- Safety lock for a bottle's flip cover: raised, it holds the cover down in a bag; lowered, it leaves the release button free.
- It turns on the ends of a fixed 2 mm pin, 34.4 long, pressed in from the right; the pin's knurl, 2.2 across, has to pass through the right eye. Origin at the pin's centre, front is −y, mm.
- Between the pin's ends lies a round boss, 27.2 across, concentric with the origin and running along y, with its front face at y −3.
- Cover's hood: a saddle with its crown 14 above the pin and a radius of 11, a bead 0.35 higher centred at y −1.4, and a stop face at y 2.85. The cover yields a few tenths on its soft seal.
- Lowered, it rests on the bottle's collar, whose face is at y 2.6, 20 below the pin.
- It must stay where it is put when the bottle tips.
- Pull from the cover: 42 N, upward.
- Worked by one thumb, 200,000 pieces a year.

The lock has to snap thousands of times and turn on steel, which points to acetal. An arch standing straight over its pin takes the 42 N as 21 N a leg, with no moment to swing it open. The saddle is rounder than the arch and bears only at its crown, so the arch bends too: beside the thumb tab, 21 N × 6.3 mm gives 132 N·mm, or about 26 MPa on the 3.2 by 3.6 mm section less its bevel. That is under half of acetal's yield of some 60 MPa.

The arch has an inner radius of 14 mm, to sit on the saddle, and is 3.2 mm thick. It is 3.6 mm deep, from y −0.8 to 2.8, so it fits between bead and stop. A thumb tab 19.4 mm wide stands 2.9 mm above it. A bevel behind the arch, 2 mm long and 1.3 mm high, draws the cover down as the latch comes up.

Both eyes are 2.25 mm, free on the pin, except for a 1.2 mm land of 1.92 mm in the left one. That short tight spot supplies the friction to hold the lowered latch; a whole tight eye would make it stiff.

The mould parts in the plane of the pivot, and two side pins form the eyes.

The model, in CadQuery:

```python
"""Latch. Lying on its back, with its pivot along x."""

from math import hypot, radians, sqrt, tan
import cadquery as cq

PLAY = 0.25  # between moulded faces that move
DRAFT = 0.6
BUTTON_PIN_D = 2
LATCH_IN_R, LATCH_OUT_R, THUMB_W, THUMB_H = 14, 17.2, 19.4, 2.9
LATCH_FRONT, LATCH_EYE_R, LATCH_LEG = 0.8, 2.8, 4
LEAD_L, LEAD_H = 2, 1.3  # a bevel behind the arch draws the cover down
TIGHT, TIGHT_L = 0.08, 1.2  # a short land in the left eye is tight on the pin, and keeps the latch where it is put


def latch_eyes():
    """The holes through both legs, along x. The right one clears the pin's knurl."""
    free, tight, land, end = (BUTTON_PIN_D + PLAY) / 2, (BUTTON_PIN_D - TIGHT) / 2, -LATCH_IN_R - TIGHT_L, 2 * LATCH_OUT_R
    outline = [(-end, 0), (-end, free), (land - 0.2, free), (land, tight), (0, tight), (0, free), (end, free), (end, 0)]
    return cq.Workplane("XY").polyline(outline).close().revolve(360, (0, 0), (1, 0))


outer, inner, low = LATCH_OUT_R, LATCH_IN_R, -LATCH_LEG - 1
height, eyes = outer + THUMB_H, latch_eyes()
root = (THUMB_W / 2 + 0.6, sqrt(outer**2 - (THUMB_W / 2 + 0.6) ** 2))
x, y = THUMB_W / 2, THUMB_H + sqrt(outer**2 - THUMB_W**2 / 4)


def front(inset):
    """The outline seen from the front, with every wall moved into the material by inset."""
    r_out, r_in, bottom = outer - inset, inner + inset, low + inset
    length = hypot(x - root[0], y - root[1])
    ux, uy = (x - root[0]) / length, (y - root[1]) / length

    def thumb_corner(centre_y):
        """Where the side of the thumb rest meets the arc about (0, centre_y)."""
        px, py = root[0] - uy * inset, root[1] + ux * inset - centre_y
        along = px * ux + py * uy
        t = sqrt(along**2 - px**2 - py**2 + r_out**2) - along
        return px + t * ux, py + t * uy + centre_y

    foot, tip = thumb_corner(0), thumb_corner(THUMB_H)
    middle = (root[1] + y) / 2
    return (
        cq.Sketch()
        .segment((r_in, bottom), (r_out, bottom))
        .segment((r_out, 0))
        .arc((0.8 * r_out, 0.6 * r_out), foot)
        .segment(tip)
        .arc((0, height - inset), (-tip[0], tip[1]))
        .segment((-foot[0], foot[1]))
        .arc((-0.8 * r_out, 0.6 * r_out), (-r_out, 0))
        .segment((-r_out, bottom))
        .segment((-r_in, bottom))
        .segment((-r_in, 0))
        .arc((0, r_in), (r_in, 0))
        .close()
        .assemble()
        .vertices(cq.selectors.BoxSelector((-outer, 1, -1), (outer, middle, 1)))
        .fillet(1.8 + inset)
        .reset()
        .vertices(cq.selectors.BoxSelector((-outer, middle, -1), (outer, height, 1)))
        .fillet(1.8 - inset)
        .reset()
    )


side = (
    cq.Sketch()
    .arc(
        (LATCH_EYE_R - LATCH_LEG, LATCH_EYE_R),
        (-LATCH_LEG, 0),
        (LATCH_EYE_R - LATCH_LEG, -LATCH_EYE_R),
    )
    .segment((height + 1, -LATCH_EYE_R))
    .segment((height + 1, LATCH_FRONT))
    .segment((5, LATCH_FRONT))
    .segment((1.5, LATCH_EYE_R))
    .close()
    .assemble()
    .vertices(cq.selectors.BoxSelector((1, 0, -1), (6, LATCH_EYE_R + 1, 1)))
    .fillet(4)
    .reset()
)

latch = (
    cq.Workplane("XY")
    .placeSketch(front(0), front(-low * tan(radians(DRAFT))).moved(cq.Location(cq.Vector(0, 0, -low))))
    .loft(ruled=True)
    .mirror("XY", union=True)
    .intersect(cq.Workplane("YZ").placeSketch(side).extrude(height, both=True))
)
latch = latch.faces("|Z").edges().filter(lambda e: e.Length() > 10).fillet(0.5)

# the bevel fades out toward the eyes
bevel = cq.Solid.makeCone(
    inner - 0.5, inner - 0.5 - 2 * LEAD_H, 2 * LEAD_L, pnt=cq.Vector(0, LEAD_H + 0.5, -LATCH_EYE_R)
)

result = latch.cut(cq.Workplane(obj=bevel)).cut(eyes)
```
